- Keeps a chain sprocket 14 mm from a ball bearing on a robot's 20 mm wheel axle.
- The bearing's inner ring offers a face from 20 to 27 mm diameter. The outer ring stands still and must not be touched.
- A circlip with a 36.3 mm bore sits beside the bearing, round the spacer.
- The sprocket's hub is 45 mm across.
- An M8 end screw clamps the row; allow 12 kN through the spacer.
- It must slide on by hand. Damp, greasy chain bay.
- Needed: 100 a year.

The spacer carries clamping force from the sprocket to the inner ring and must touch nothing else. I make it 25 mm outside: within the ring's 27 mm face, and well clear of the circlip. The bore is 20.2 mm, so it slides over the axle's seats.

With 0.3 mm chamfers on all four edges, each end face keeps about 128 mm². At 12 kN that is 94 MPa, which stainless 304 carries without yielding, and it will not rust in the damp bay.

It is turned from bar to 14 mm length. Both ends must be square, or the clamped row would bend the axle.

CAD program (FreeCAD, mm):

```python
"""Axle spacer."""

import FreeCAD as App
import Part
from FreeCAD import Vector

BEARING = (20, 42, 12)
SPACER_L = 14
SPACER_D = 25

bore = BEARING[0] + 0.2

spacer = Part.makeCylinder(SPACER_D / 2, SPACER_L)
spacer = spacer.cut(Part.makeCylinder(bore / 2, SPACER_L + 2, Vector(0, 0, -1)))

rims = [e for e in spacer.Edges if isinstance(e.Curve, Part.Circle)]
result = spacer.makeChamfer(0.3, rims)
Part.show(result)
```
